This is the lower front of a powder dispenser, from which four spouts reach out over a cup. Datum: the cabinet's rear wall x = 0, one end y = 0, underside z = 0.

- The cabinet is 380 mm long; end plates close it from inside.
- Its floor is 3 mm thick and ends at x = 200.5. The hood above starts at x = 258.5, z = 331, and rests on this part.
- Spouts of 22 mm diameter lie at y = 54, 140, 226 and 312, z = 200. They run level to x = 245, then bend down with a 35 mm centreline radius to x = 280. They are drawn out forward for washing.
- The plate that holds the spouts stands at x = 217 to 219, with its lower edge at z = 162.5.
- A 90 mm cup stands under each outlet, with at least 25 mm free behind it.
- Powder dust and steam. 120 yearly.

The cup wants the front set back, while the spouts want it forward. So the front steps out with height: a lower face at x = 202, which leaves 33 mm behind the cup, and an upper face at x = 260.

One strip of 1.5 mm DC01 steel makes both faces and the ledge between them. The ledge's upper side is at z = 162.5, where the spouts' plate stands and is welded. The inner corner is folded tight; the outer one has a 15 mm radius, which wipes clean. The part is welded into the cabinet and then powder coated.

Each spout passes a 28 mm wide slot with 3 mm at either side. A round hole of that size would not do. At the front face the spout has begun to bend, and its lower side is 16 mm under the axis, where a round hole gives 14. The slots therefore run down and out through the ledge. All are cut by laser before forming.

The model, in CadQuery:

```python
"""Powder steps. Heights are from the floor under the machine, so the cabinet's underside, z = 0 in the brief, is at z = 1020 here."""

import cadquery as cq

SHEET = 1.5
DECK = 1000
BASE, SOFT_R = DECK + 20, 15  # the cabinet's underside; the radius of its rounded edges
POWDER_L = 380
POWDER_X, POWDER_Z = (202, 260, 352), (1181, 1351, 1683)  # fronts and tops of the cabinet's three steps; the third is the hood's
SPOUTS_Y = [54 + 86 * k for k in range(4)]
SPOUT_SLOT = 28
LOW_SPOUT = (219, 1220, 280, 1180)

# The section of the bent sheet, drawn in x and z
steps = (
    cq.Workplane("XZ")
    .moveTo(POWDER_X[0], BASE)
    .lineTo(POWDER_X[0], POWDER_Z[0] - SHEET)
    .tangentArcPoint((SHEET, SHEET))
    .lineTo(POWDER_X[1] - SOFT_R, POWDER_Z[0])
    .tangentArcPoint((SOFT_R, SOFT_R))
    .lineTo(POWDER_X[1], POWDER_Z[1])
    .lineTo(POWDER_X[1] - SHEET, POWDER_Z[1])
    .lineTo(POWDER_X[1] - SHEET, POWDER_Z[0] + SOFT_R)
    .tangentArcPoint((SHEET - SOFT_R, SHEET - SOFT_R))
    .lineTo(POWDER_X[0] + SHEET, POWDER_Z[0] + SHEET)
    .tangentArcPoint((-2 * SHEET, -2 * SHEET))
    .lineTo(POWDER_X[0] - SHEET, BASE)
    .close()
    .extrude(-POWDER_L)
)

# Spout slots, open through the bend into the tread
slot_bottom, slot_top = LOW_SPOUT[1] - 70, LOW_SPOUT[1] + SPOUT_SLOT / 2
spout_slots = (
    cq.Workplane("YZ", origin=(POWDER_X[1] - 25, 0, 0))
    .pushPoints([(y, (slot_bottom + slot_top) / 2) for y in SPOUTS_Y])
    .slot2D(slot_top - slot_bottom, SPOUT_SLOT, 90)
    .extrude(26)
)

result = steps.cut(spout_slots)
```
